- A child's finger works a small slide switch through this piece. Heights are from the top of the switch's frame, with the lever's middle position as centre.
- Lever: 2 mm wide, 2.6 mm long in the direction of travel, 6 mm high. It moves 2 mm each way and takes about 3 N.
- Cover above: underside at 4.8 mm, 1.2 mm thick, with a window 4.4 mm wide and 9.8 mm long in the direction of travel.
- Two round bosses limit the space under the cover, at 9.4 mm from the centre each way along the travel.
- It must not come out through the window, and the window should stay closed in all three positions.
- It is put on before the cover, without tools or glue.
- 30,000 a year, indoor toy.

The lever ends level with the cover's outer face, so a finger can't move it. The slider adds a knob that stands 2 mm above the cover, with three ridges across the travel for grip.

It is moulded in ABS. A core pin forms a socket 2.15 × 2.75 mm and 2.4 mm deep, which drops over the lever with 0.15 mm of total play and rests on its tip. No fixing is needed, because a flange keeps the slider under the cover with 0.2 mm to spare.

The flange is 6.4 × 14 × 1 mm. Its length is held between two limits. At the end of travel its trailing edge is 7 − 2 = 5 mm from the centre, just past the window's 4.9 mm, so the window stays closed. Its leading edge is at 9 mm, 0.4 mm short of the boss.

The knob is 4 × 5 mm at its foot. It has 0.2 mm of play on each side of the window and leans 1° for release. About 0.9 mm of wall is left beside the socket.

CAD program (CadQuery, mm):

```python
"""Switch slider. It sits loose on the switch's lever, and its flange keeps it under the cap. Z = 0 is the underside of the flange."""

import cadquery as cq

WALL = 1.2
DRAFT = 1
PLAY = 0.2
BOX_H = 17
SWITCH_TOP = 11
SWITCH_LEVER = (2, 2.6, 6)
KNOB, KNOB_RISE, SLIDER_FLANGE = (4, 5), 2, (6.4, 14, 1)
SOCKET_PLAY = 0.15
SLIDER_Z = BOX_H - WALL - PLAY - SLIDER_FLANGE[2]
SLIDER_SOCKET = SWITCH_TOP + SWITCH_LEVER[2] - SLIDER_Z
BOTTOM = (True, True, False)

top = SLIDER_FLANGE[2] + PLAY + WALL + KNOB_RISE
slider = cq.Workplane("XY").box(*SLIDER_FLANGE, centered=BOTTOM).edges("|Z").fillet(0.8)
knob = (
    cq.Workplane("XY", origin=(0, 0, SLIDER_FLANGE[2]))
    .placeSketch(cq.Sketch().rect(*KNOB).vertices().fillet(0.5))
    .extrude(top - SLIDER_FLANGE[2], taper=DRAFT)
)
# finger ridges
ridges = (
    cq.Workplane("YZ", origin=(0, 0, top + 0.4 / 2))
    .placeSketch(cq.Sketch().rarray(1.5, 1, 3, 1).trapezoid(1, 0.4, 55))
    .extrude(KNOB[0] / 2 - 0.5, both=True)
)
socket = cq.Workplane("XY").box(
    SWITCH_LEVER[0] + SOCKET_PLAY, SWITCH_LEVER[1] + SOCKET_PLAY, SLIDER_SOCKET, centered=BOTTOM
)

result = slider.union(knob).union(ridges).cut(socket)
```
